Five ribbons are soldered to a narrow board that plugs into the digital header of an Arduino Uno on a hand exoskeleton. This part covers the solder joints and leads the ribbons out. Datum: the row of header pins, at the narrow board's underside; y along the row, z up.

- Board: 1 mm thick, x −3.2 to 1.2, y 17.4 to 65. A tab leaves its +x edge between y 17.4 and 22.6.
- Below it: header strips and sockets, 2.54 mm wide on the pin row. The Uno's surface is at z −11.
- Other pins of the Uno stand at x 2.9 and beyond, beside the tab.
- Ribbons: 3.6 × 0.9 mm, rising at x −1.75, y 30, 38, 46, 54 and 62, the wide way along y.
- Light tugs on the ribbons; fixed for good once the ribbons are soldered.
- 20 a year, indoors.

A narrow box open below does the job. In PETG it is printed on its slotted face, so the cavity opens upward and needs no supports, and at 20 a year nothing else is worth a tool.

The walls are 1 mm thick with 0.3 mm of play round the board, which makes the cover 7.0 mm wide. Its +x side ends at 2.5 mm, clear of the pins at 2.9. Inside, a step 0.7 mm wide rests on the board's edge and holds the roof 2.4 mm above it, room for the joints and the splayed cores.

The skirt reaches 7 mm below the board's underside, past the header strips and over part of the sockets, and stops 4 mm above the Uno. A gap from y 17.1 to 22.9 lets the tab out.

Slots of 1.6 × 5 mm at 8 mm pitch pass the ribbons; there are five in the row, one for each ribbon, from y 30 to 62. A sixth at y 22 would stay empty and leave a hole beside the soldered pins, so the roof is closed there. The cover is glued to the board, and the glue also holds the ribbons at their joints.

The model, in CadQuery:

```python
"""Header cover. Its origin is on the row of pins, at the underside of the plug board."""

import cadquery as cq

lead_in = 0.3
pitch = 2.54
digital_x = -24.13
bridge_header = (-19.6, 18.6)
plug_from, plug_to, plug_w, plug_t, plug_edge = 17.4, 65, 4.4, 1, 1.2
core_x = -1.75
supply_x, supply_y = bridge_header[0] + pitch / 2 - digital_x, bridge_header[1]
tab_l = 8
tab_end = supply_y + tab_l / 2
cover_wall, cover_play, cover_skirt, cover_room, cover_ledge = 1, 0.3, 7, 2.4, 0.7
slot_first, slot_pitch, slot_count, cover_slot = 62, 8, 5, (1.6, 5)
slot_ys = [slot_first - i * slot_pitch for i in range(slot_count)]

length, top = plug_to - plug_from + 2 * cover_play, plug_t + cover_room + cover_wall
width = plug_w + 2 * cover_play
foot = cq.Workplane("XY", origin=(plug_edge - plug_w / 2, (plug_from + plug_to) / 2, -cover_skirt))
cover = (
    foot.rect(width + 2 * cover_wall, length + 2 * cover_wall)
    .extrude(cover_skirt + top)
    .faces(">Z")
    .edges()
    .chamfer(lead_in)
    .cut(foot.rect(width, length).extrude(cover_skirt + plug_t))
    .cut(
        foot.rect(width - 2 * cover_ledge, length - 2 * cover_ledge)
        .extrude(cover_skirt + top - cover_wall)
    )
)
slots = (
    cq.Workplane("XY", origin=(0, 0, top))
    .pushPoints([(core_x, y) for y in slot_ys])
    .rect(*cover_slot)
    .extrude(-cover_wall)
)
cover = cover.cut(slots)
# A gap in the skirt for the board's tab
gap = cq.Workplane("XY", origin=(plug_edge, plug_from - cover_play, -cover_skirt)).box(
    supply_x, tab_end - plug_from + 2 * cover_play, cover_skirt + plug_t, centered=False
)
cover = cover.cut(gap)

result = cover
```
